An antenna mast of square aluminium tube is held by one M8 screw that passes right through it. Tightened hard, the screw would pull the tube's walls together. A part inside the tube has to prevent that.

1. The tube is 40 mm square with 3 mm walls, so 34 mm clear inside.
2. The screw crosses at mid-width, through 9 mm holes, 32 mm above the tube's open lower end.
3. Clamping force: 10 kN.
4. The part goes in by the open end, and the screw then holds it.
5. Outdoors, in rain, in contact with the mast.
6. 20 a year.

A short tube round the screw takes the clamping force straight from wall to wall. I saw it from 14 x 2.5 mm aluminium tube. The 9 mm bore passes the M8 screw and lines up with the mast's holes, and the 14 mm outside cannot slip through them. Aluminium inside an aluminium mast gives no corrosion couple.

The ring's area is π/4 x (14² - 9²) = 90 mm², so 10 kN makes 111 MPa, which 6063-T6 carries.

Length is the delicate size. At 33.9 mm the sleeve is 0.1 mm shorter than the gap, so it slides in, and the walls close only that little before it bears. A tube at the edge of its tolerance can use up that room, so the length needs checking against the mast in hand.

CAD program (build123d, mm):

```python
"""Mast sleeve. Keeps the screw from crushing the tube"""

from build123d import *

MAST = 40
MAST_WALL = 3
CLEAR = {2.5: 2.9, 3: 3.4, 4: 4.5, 5: 5.5, 6: 6.6, 8: 9, 10: 11, 12: 13.5, 16: 17.5}


def steps(z, *runs):
    """Points (r, z) of cylinders that follow one another from z: (diameter, where it ends)."""
    points = []
    for d, end in runs:
        points += [(d / 2, z), (d / 2, end)]
        z = end
    return points


def half_section(outside, inside=None, edge=0.3):
    """The half section between two contours that run the same way; its square outer corners get a lead-in."""
    inside = inside or [(0, outside[0][1]), (0, outside[-1][1])]
    ring = [Vector(p) for p in outside + inside[::-1]]
    if sum(a.cross(b).Z for a, b in zip(ring, ring[1:] + ring[:1])) < 0:
        ring.reverse()
    points = []
    for a, b, c in zip(ring[-1:] + ring[:-1], ring, ring[1:] + ring[:1]):
        u, v = (b - a).normalized(), (c - b).normalized()
        broken = edge and b.X > 0 and u.cross(v).Z > 0.99 and min((b - a).length, (c - b).length) > 2.5 * edge
        points += [b - u * edge, b + v * edge] if broken else [b]
    return Plane.XZ * Face(Wire.make_polygon(points))


inner = CLEAR[8]
outer = 14
z0 = 0
z1 = MAST - 2 * MAST_WALL - 0.1
edge = 0

with BuildPart() as p:
    revolve(half_section(steps(z0, (outer, z1)), steps(z0, (inner, z1)) if inner else None, edge), Axis.Z)

result = p.part
```
